- Sits on a geared stepper motor and turns a camera head through a larger gear at 2:1.
- Heights are from the motor's mounting face.
- Shaft: 5 mm round up to 4.7 mm, then two flats 3 mm apart up to its end at 10 mm.
- Mating gear: acetal, 32 teeth, module 1, 20°, no shift, centre distance 24.1 mm, lying from 5.2 to 9.2 mm.
- A fixed collar round the mating gear's axis, 28.2 mm across, begins at 9.5 mm.
- 29 mN m at most, 10 rpm, reversing often; slack would show as a jump in the picture.
- One per robot, 30,000 a year.

Half of 32 gives 16 teeth. The motor's 29 mN m makes only 3.6 N at their 8 mm radius, so freedom from slack matters more than strength.

The bore copies the shaft's flats and is tight on them: 2.9 mm over 3, and 4.94 over the round 5. PA6 is tough enough to stay stretched like that, and it pairs well with the acetal gear. The pinion is pressed down to where the flats end, which fixes its height.

It is 5 mm long, from 4.7 to 9.7 mm, and so overlaps the 4 mm gear by 0.5 on each side. Its tips, at 9 mm radius, pass the collar with 1 mm to spare.

A solid pinion would be thick between bore and teeth, and would sink there. A ring-shaped groove 3 mm deep from below leaves about 1.4 mm at the round of the bore and 1.65 under the teeth. The gate is on the top face.

CAD program (FreeCAD, mm):

```python
"""Pan pinion. Its underside is on z = 0, which lies 4.7 mm above the motor's mounting face; z points away from the motor."""

import math
import FreeCAD as App
import Part
from FreeCAD import Vector

PAN_MODULE = 1
PAN_TEETH = 16
NECK_GEAR_W = 4


def polar(r, degrees):
    return Vector(r * math.cos(math.radians(degrees)), r * math.sin(math.radians(degrees)), 0)


def teeth(module, count, shift=0.0):
    """An involute gear of 20 degrees, with a tooth on +x and 0.14 module of backlash to a pair."""
    pitch, angle = module * count / 2, math.radians(20)
    base, tip, root = pitch * math.cos(angle), pitch + module * (1 + shift), pitch - module * (1.25 - shift)
    involute = lambda a: math.tan(a) - a
    half = lambda r: math.degrees((math.pi / 2 + 2 * shift * math.tan(angle) - 0.07) / count + involute(angle) - involute(math.acos(min(base / r, 1))))
    start = max(base, root)
    radii = [start, start + 0.4 * (tip - start), tip]
    edges = []
    for k in range(count):
        at = 360 * k / count
        edges.append(Part.Arc(*[polar(r, at - half(r)) for r in radii]).toShape())
        edges.append(Part.makeLine(polar(tip, at - half(tip)), polar(tip, at + half(tip))))
        edges.append(Part.Arc(*[polar(r, at + half(r)) for r in radii[::-1]]).toShape())
        gap = [polar(start, at + half(start)), polar(root, at + half(start) + 0.3), polar(root, at + 360 / count - half(start) - 0.3), polar(start, at + 360 / count - half(start))]
        gap = gap if start - root > 0.05 else gap[::3]
        edges += [Part.makeLine(a, b) for a, b in zip(gap, gap[1:])]
    return Part.Face(Part.Wire(edges))


pinion = teeth(PAN_MODULE, PAN_TEETH).extrude(Vector(0, 0, NECK_GEAR_W + 1))
pinion = pinion.cut(Part.makeCylinder(5.1, 3).cut(Part.makeCylinder(3.9, 3)))

# the motor's 5 mm shaft with two flats
shaft = Part.makeCylinder(2.47, NECK_GEAR_W + 1)
shaft = shaft.common(Part.makeBox(2.9, 6, NECK_GEAR_W + 1, Vector(-2.9 / 2, -3, 0)))
pinion = pinion.cut(shaft)

result = pinion
Part.show(result)
```
